A robot's arms hang on a clamp block at the top of a square column. This part joins the two.

- Column: mild steel tube, 40 x 40 mm with a 2 mm wall, cut square; its axis is the datum.
- Block: flat foot of 100 mm across the robot by 64 mm fore and aft, with four 6.6 mm holes on 76 x 48 mm, centred on the datum.
- The block's bolts are tightened from above, with one tool.
- Load: the arms tip the block forwards with 70 N m and press down with 200 N.
- Indoors and dry, behind covers.
- Quantity: 300 a year.

The column is mild steel, so a plate of S235 can be welded straight onto its end. Laser cutting gives the outline and the holes in one go.

The four holes are tapped M6. Nuts underneath would need a second spanner, and the brief allows one tool from above.

Forward tipping pulls on the two rear bolts: 70 N m over 48 mm, shared by two, is 0.73 kN each. They sit 18 mm outside the column's side walls, so the plate bends there. If each bolt loads half the plate's depth, 34 mm, a thickness of 6 mm sees about 65 MPa against a yield of 235. Six millimetres also gives an M6 thread a full diameter of engagement.

The outline is 100 x 68 mm with 4 mm corners, which supports the whole foot of the block.

The model, in FreeCAD:

```python
"""Mast cap."""

import FreeCAD as App
import Part
from FreeCAD import Vector

MAST_PLATE_T = 6
BLOCK = (100, 64, 56)
BLOCK_SCREWS = (76, 48)


def corners(w, h):
    return [(i * w / 2, j * h / 2) for j in (-1, 1) for i in (-1, 1)]


def rounded(w, h, r, t):
    plate = Part.makeBox(w, h, t, Vector(-w / 2, -h / 2, 0))
    upright = [e for e in plate.Edges if e.BoundBox.ZLength > t / 2]
    return plate.makeFillet(r, upright)


t = MAST_PLATE_T
holes = [(6, corners(*BLOCK_SCREWS))]

piece = rounded(BLOCK[0], BLOCK[1] + 4, 4, t)
for d, spots in holes:
    for x, y in spots:
        piece = piece.cut(Part.makeCylinder(d / 2, t + 2, Vector(x, y, -1)))

result = piece
Part.show(result)
```
